In a toy car's gearbox the motor lies at right angles to the wheel axle. This gear turns the drive through that right angle and passes it on to the next gear.

- It runs loose on a fixed 2 mm steel pin, greased, at 1,440 rpm. Its lower face, the datum, bears on a fixed boss.
- Input: a nylon pinion with 9 teeth, module 0.5, tip diameter 5.6 mm, at 4,800 rpm. Its axis crosses the pin 5.2 mm above the datum, and its teeth reach inward to 5.7 mm from the pin.
- Output: a 34-tooth gear, module 0.5, shifted -0.25, on an axis 12 mm away, between 5.95 and 7.55 mm above the datum.
- The next gear on the same pin starts at 8.45 mm.
- A spacer 4.4 mm across stands on the neighbouring axis.
- Stall torque: 4.3 mN m.
- Quantity: 200,000 a year.

From 4,800 to 1,440 rpm with a 9-tooth pinion takes 30 teeth. They stand on the face of a rim between 7.2 and 8.3 mm radius, which passes the spacer by 1.5 mm. The second gear needs 14 teeth, since 14 + 34 at module 0.5 gives the 12 mm centres. I shift them by +0.25 to match their mate.

Both sets of teeth are one acetal moulding, so no joint has to carry torque. Acetal also runs on the steel pin without a bush. The crown's gaps are wider at the tips than at the roots, so the teeth draw straight out of the mould. They end 3.25 mm above the datum and are 1.05 mm deep, which leaves 0.2 mm under the pinion's tips.

At stall the rim carries about 4.3/7.5 = 0.6 N, so a 1.1 mm disc is enough. The hub ends at 8.3 mm and leaves 0.15 mm of end play. The bore is 2.15 mm, with a countersink to find the pin.

CAD program (build123d, mm):

```python
"""Crown gear."""

import math
from build123d import *

ROOT_R = 0.4  # inside corners of mouldings
UP = (Align.CENTER, Align.CENTER, Align.MIN)
SIDES = (-1, 1)  # the two flanks of a tooth
MODULE, PRESSURE_ANGLE, TOOTH_THINNING = 0.5, 20, 0.06
CROWN_TEETH = 30
SMALL_TEETH = 14
SPUR_SHIFT = 0.25
GEAR_BORE = 2.15
CROWN_RIM_R, CROWN_DISC_T, CROWN_H, CROWN_TOOTH_H, CROWN_HUB_H = (7.2, 8.3), 1.1, 3.25, 1.05, 8.3
CROWN_GAPS = ((7, 1.13, 0.48), (8.5, 1.52, 0.28))  # radius, tooth gap at the tips and at the roots


def polar(radius, angle):
    return radius * math.cos(math.radians(angle)), radius * math.sin(math.radians(angle))


def circles(part, diameter, z):
    """The round edges of that size at that height."""
    return [e for e in part.edges().filter_by(GeomType.CIRCLE) if abs(2 * e.radius - diameter) < 0.01 and abs(e.arc_center.Z - z) < 0.01]


def gear_outline(teeth, shift, tip_d=None):
    """Involute teeth, the first one on +x."""
    alpha = math.radians(PRESSURE_ANGLE)
    pitch_r = MODULE * teeth / 2
    base_r, root_r = pitch_r * math.cos(alpha), pitch_r + MODULE * (shift - 1.25)
    tip_r = tip_d / 2 if tip_d else pitch_r + MODULE * (shift + 1)
    thickness = MODULE * (math.pi / 2 + 2 * shift * math.tan(alpha)) - TOOTH_THINNING
    foot_r = root_r + 0.2 * MODULE
    flank_r = max(base_r, foot_r)

    def flank(radius, middle, way):
        angle = math.acos(min(1, base_r / radius))
        half = thickness / 2 / pitch_r + math.tan(alpha) - alpha - math.tan(angle) + angle
        return polar(radius, middle + way * math.degrees(half))

    step = 360 / teeth
    with BuildSketch() as outline:
        with BuildLine():
            for middle in (k * step for k in range(teeth)):
                for way in SIDES:
                    ThreePointArc(*[flank(r, middle, way) for r in (flank_r, (flank_r + tip_r) / 2, tip_r)])
                    if flank_r > foot_r:
                        Line(flank(foot_r, middle, way), flank(flank_r, middle, way))
                Line(flank(tip_r, middle, -1), flank(tip_r, middle, 1))
                ThreePointArc(flank(foot_r, middle, 1), polar(root_r, middle + step / 2), flank(foot_r, middle + step, -1))
        make_face()
    return outline.sketch


with BuildPart() as gap:
    for radius, at_tips, at_roots in CROWN_GAPS:
        with BuildSketch(Plane.YZ.offset(radius)):
            root_z = CROWN_H - CROWN_TOOTH_H
            Polygon((-at_roots / 2, root_z), (at_roots / 2, root_z), (at_tips / 2, CROWN_H), (-at_tips / 2, CROWN_H), align=None)
    loft(ruled=True)
with BuildPart() as crown:
    Cylinder(CROWN_RIM_R[1], CROWN_H, align=UP)
    with Locations((0, 0, CROWN_DISC_T)):
        Cylinder(CROWN_RIM_R[0], CROWN_H, align=UP, mode=Mode.SUBTRACT)
    fillet(circles(crown, 2 * CROWN_RIM_R[0], CROWN_DISC_T), ROOT_R)
    with PolarLocations(0, CROWN_TEETH, start_angle=180 / CROWN_TEETH):
        add(gap.part, mode=Mode.SUBTRACT)
    with BuildSketch(Plane.XY.offset(CROWN_DISC_T)):
        add(gear_outline(SMALL_TEETH, SPUR_SHIFT))
    extrude(amount=CROWN_HUB_H - CROWN_DISC_T)
    Cylinder(GEAR_BORE / 2, CROWN_HUB_H, align=UP, mode=Mode.SUBTRACT)
    Cone(GEAR_BORE / 2 + 0.3, GEAR_BORE / 2, 0.3, align=UP, mode=Mode.SUBTRACT)

result = crown.part
```
